- Four keys on top of an outdoor robot, pressed with bare or gloved fingers; it also seals their openings against rain and hosing (IP56).
- Datum: upper face of the circuit board below, at its middle; x forward, y left, z up.
- Switches with tops at z 5.2, under the key centres: (15, ±10.5) and (−3, ±32).
- The shell's flat lands face down at z 8.4 and are 1.6 mm wide around each opening, but the first pair share a strip of only 1.2 mm between them. The keypad is bonded to them.
- Openings: 15.8 (x) × 19.8 (y) for the first pair, 13.8 × 13.8 for the second, corners R6.4.
- The shell's outer surface is at about z 17.
- The board's upper face is free between the switches.
- Sunlight, frost, 60,000 a year.

One rubber part can be keys, springs and seal at once, so there are no separate caps to leak. EPDM stands up to sun and frost, and is pressed in a two-part mould.

A mat of 39 × 84 mm, 1.2 mm thick, joins the four keys and is bonded under the shell's lands. The keys clear their openings by 0.4 mm a side and rise to z 18.5, a little over the shell, so that a finger finds them.

Each key is hollow, with walls of 1.4 mm and a 2 mm roof. The roof yields under a finger while the bonded rim stays still. A plunger 4 mm across hangs from it and ends at z 5.2, right on the switch, so no stroke is lost.

The bond lands are narrow, and a hard press could peel the mat off. Fifteen feet between the switches reach down to the board, to hold the mat up against the shell. They stand under the lands: one at the middle of each key's four sides, centred 1.2 mm outside the key, with a single one at (15, 0) for the two sides that face each other in the first pair. Eight feet spread between the keys would miss the lands, by up to 3.4 mm, under mat that has nothing above it, and the bond alone would still take a hard press. At 4.4 mm across, the feet reach under the keys' walls too, but stay at least 0.2 mm clear of the hollows.

The model, in CadQuery:

```python
"""Keypad, drawn in the mower's coordinates: the brief's datum lies at (135, 0, 231.1)."""

import math
import cadquery as cq

DRAFT = 1  # degrees, on every moulded wall but the mat's edge
SIDES = (1, -1)  # left, right


def tan(degrees):
    return math.tan(math.radians(degrees))


def paired(places):
    """Each place and its twin on the other side."""
    return [(x, s * y) for x, y in places for s in (SIDES if y else (1,))]


KEYS = [(15, 19, 6, (150, 10.5)), (15, 19, 6, (150, -10.5)), (13, 13, 6, (132, 32)), (13, 13, 6, (132, -32))]  # home, mow, power, start
KEY_MAT_Z, KEY_BOARD_Z = 239.5, 229.5
KEYPAD_FEET = paired([(141.3, 10.5), (158.7, 10.5), (150, 21.2), (150, 0), (124.3, 32), (139.7, 32), (132, 24.3), (132, 39.7)])  # under the shell's lands, at the middle of each key's sides
BOARD_T = 1.6


def prism(key, z0, z1, inset=0):
    """A key's outline at z0 drawn up to z1, narrowing by its draft on the way."""
    length, width, radius, (x, y) = key
    profile = cq.Sketch().rect(length - 2 * inset, width - 2 * inset).vertices().fillet(radius - inset)
    return cq.Workplane("XY", origin=(x, y, z0)).placeSketch(profile).extrude(z1 - z0, taper=DRAFT)


def peg(d, z0, z1, at):
    """A round post of diameter d at z0, narrowing by its draft down to z1."""
    height = z0 - z1
    cone = cq.Solid.makeCone(d / 2, d / 2 - height * tan(DRAFT), height, cq.Vector(*at, z0), cq.Vector(0, 0, -1))
    return cq.Workplane(obj=cone)


keypad = (
    cq.Workplane("XY", origin=(141.5, 0, KEY_MAT_Z - 1.2))
    .box(39, 84, 1.2, centered=(True, True, False))
    .edges("|Z")
    .fillet(6)
)
for key in KEYS:
    keypad = keypad.union(prism(key, KEY_MAT_Z - 0.5, 249.6))
for key in KEYS:
    keypad = keypad.cut(prism(key, KEY_MAT_Z - 2, 247.6, 1.4))
for *_, at in KEYS:
    keypad = keypad.union(peg(4, 248, KEY_BOARD_Z + BOARD_T + 5.2, at))  # each presses its switch
for at in KEYPAD_FEET:
    keypad = keypad.union(peg(4.4, KEY_MAT_Z - 1, KEY_BOARD_Z + BOARD_T, at))

result = keypad
```
